A piano bench stands on four of these, 80,000 a year, which the buyer fits at home in any order; one may carry the full 1,780 N when the sitter is over a corner. Measured from its inner upright edge and its lower end, two apron ends, 18 mm thick, butt against its two inner faces between 19 and 37 mm from that edge and from 334 to 390 mm up, where the seat frame comes down. A steel plate crosses the corner at 45 degrees from 337 to 387 mm up, its outer face 3.5 mm beyond the inner edge, into the leg's corner, with a 9 mm hole at 362 mm through which the leg is drawn inward, and a 23 mm rubber pad with a 10 mm long, 8.8 mm stem goes under the lower end.

The leg must be squared by the two apron ends alone, and any leg must fit any corner. So it is symmetric about its diagonal. I saw it from beech, 40 mm square, rout it and lacquer it.

The top 70 mm stays straight to give the aprons flat faces. Below that only the inner faces taper, to 30 mm at the foot, so the straight outer faces can lie in the jig. At 388 mm long it ends 2 mm under the seat frame.

Left sharp, the inner corner would hit the steel plate before the faces met the aprons. An 8 mm chamfer over the top 52 mm leaves 2.1 mm free.

A 6 mm pilot, 38 mm deep on the diagonal, takes the wood thread of an M8 hanger bolt. The pad's stem presses into an 8 mm bore, 12 mm deep, which leaves 2 mm beyond its tip.

The part in FreeCAD (millimetres):

```python
"""Leg. The inner corner is on the z axis; the two inner faces taper."""

import FreeCAD as App
import Part
from FreeCAD import Vector

FRAME_Z = 396
EDGE_R = 1.5
LEG = 40
LEG_END = 30
LEG_L = 388
LEG_STRAIGHT = 70
LEG_TOP_R = 1.2
LEG_CHAMFER, LEG_CHAMFER_L = 8, 52  # clears the lower bracket
APRON_H = 56
BASE_Z = FRAME_Z - APRON_H / 2  # middle of aprons, lower brackets and studs
FOOT_H = 6
FOOT_AT = LEG - LEG_END / 2
STEM_L = 10
STEM_BORE = 8
STUD_L = 60
STUD_OUT = 24
STUD_PILOT = 6
STEM_BORE_L, STUD_PILOT_L = STEM_L + 2, STUD_L - STUD_OUT + 2
STUD_SEAT = Vector(LEG_CHAMFER / 2, LEG_CHAMFER / 2, BASE_Z - FOOT_H)


def section(z, size):
    a, b = LEG - size + EDGE_R, LEG - EDGE_R
    arcs = [
        Part.makeCircle(EDGE_R, Vector(x, y, z), Vector(0, 0, 1), angle, angle + 90)
        for x, y, angle in ((a, a, 180), (b, a, 270), (b, b, 0), (a, b, 90))
    ]
    edges = []
    for arc, following in zip(arcs, arcs[1:] + arcs[:1]):
        edges += [arc, Part.makeLine(arc.Vertexes[-1].Point, following.Vertexes[0].Point)]
    return Part.Wire(edges)


def is_outer(face):
    center = face.CenterOfMass
    return max(center.x, center.y) > LEG - 0.001


stop = LEG_L - LEG_CHAMFER_L
loft = Part.makeLoft(
    [section(0, LEG_END), section(LEG_L - LEG_STRAIGHT, LEG), section(LEG_L, LEG)], True, True
)

# the loft makes spline faces; true planes let each outer side become one face
faces = []
for face in loft.Faces:
    if is_outer(face):
        points = [v.Point for v in face.OuterWire.OrderedVertexes]
        face = Part.Face(Part.makePolygon(points + points[:1]))
    faces.append(face)
leg = Part.makeSolid(Part.makeShell(faces)).removeSplitter()

top = max(leg.Faces, key=lambda face: face.CenterOfMass.z)
leg = leg.makeFillet(LEG_TOP_R, top.Edges)

# stopped chamfer
chamfer = Part.Face(
    Part.makePolygon(
        [
            Vector(0, 0, stop),
            Vector(LEG_CHAMFER, 0, stop),
            Vector(0, LEG_CHAMFER, stop),
            Vector(0, 0, stop),
        ]
    )
).extrude(Vector(0, 0, LEG_CHAMFER_L))
chamfer_end = Part.makeCone(LEG_CHAMFER, 0, LEG_CHAMFER, Vector(0, 0, stop), Vector(1, 0, 0))
leg = leg.cut(chamfer).cut(chamfer_end)

stud_pilot = Part.makeCylinder(STUD_PILOT / 2, STUD_PILOT_L, STUD_SEAT, Vector(1, 1, 0))
stem_bore = Part.makeCylinder(STEM_BORE / 2, STEM_BORE_L, Vector(FOOT_AT, FOOT_AT, 0))

result = leg.cut(stud_pilot).cut(stem_bore)
Part.show(result)
```
